Please design the bolt that clamps a quick-release hub to the wrist plate of a prosthetic hand. An electrical connector has to pass through its middle.

Take the plate's rear face as datum. The plate is 5 mm thick, aluminium, and tapped M12 x 1 right through. The hub lies against the rear face, is 5.6 mm long and has a 12.2 mm hole. Round it the plate has a skirt, 41.6 mm inside, which reaches 10 mm behind the datum. The connector is 8.95 mm across and 13 mm long, its front end flush with the plate's front face; its leads leave forward.

When the hand goes onto the arm, everything behind the hub must pass a 20 mm opening, and the mating plug's face then stands 10.5 mm behind the datum.

The bolt carries the hand's full pull, 441 N, besides its own clamping. It sees sweat but no motion. Quantity: 300 a year.

The connector fixes the inside and the tapped plate the outside: a 9 mm bore within an M12 x 1 thread. At the thread's root that leaves a wall of about 0.9 mm, or 27 mm² of steel. The pull of 441 N gives it 16 MPa, so most of its strength is free for clamping.

It is turned from 303 stainless, which cuts cleanly in thin walls and stands sweat once passivated.

The head is 16.5 mm across and 2.5 mm thick. It overlaps the hub's 12.2 mm hole by about 2 mm, or 0.9 mm at its flats, passes the 20 mm opening and ends 2.4 mm short of the plug. A hexagon socket would need the room that the connector takes, so two flats 14 mm apart are milled on the head. The plate's skirt stands 1.9 mm past the head and keeps out a flat spanner, so the bolt is turned from behind, with a socket that has a 14 mm slot across its end. The front end has a 0.6 mm chamfer to start the thread.

CAD program (CadQuery, mm):

```python
"""Coupler bolt. Clamps the hub to the wrist plate and carries the connector. X points forward, and the plate's rear face lies at X = -8."""

import cadquery as cq

PLAY = 0.05
PLATE_FRONT, PLATE_BACK = -3, -8
STUD_D = 12
COAX_D = 9
BOLT_HEAD_D = 16.5
BOLT_FLATS = 14
BOLT_HEAD_T = 2.5
BAYONET_T = 2.5
COUPLING_LIP = 3
COUPLING_FRONT = PLATE_BACK - PLAY

COUPLER_LUGS = COUPLING_FRONT - COUPLING_LIP - PLAY
COUPLER_BACK = COUPLER_LUGS - BAYONET_T

back = COUPLER_BACK - BOLT_HEAD_T
bolt = (
    cq.Workplane("XY")
    .polyline([
        (PLATE_FRONT, COAX_D / 2),
        (PLATE_FRONT, (STUD_D - 1.2) / 2),
        (PLATE_FRONT - 0.6, STUD_D / 2),
        (COUPLER_BACK, STUD_D / 2),
        (COUPLER_BACK, BOLT_HEAD_D / 2),
        (back, BOLT_HEAD_D / 2),
        (back, COAX_D / 2),
    ])
    .close()
    .revolve(360, (0, 0, 0), (1, 0, 0))
    .intersect(cq.Workplane("XY").box(40, BOLT_FLATS, 20))
)

result = bolt
```
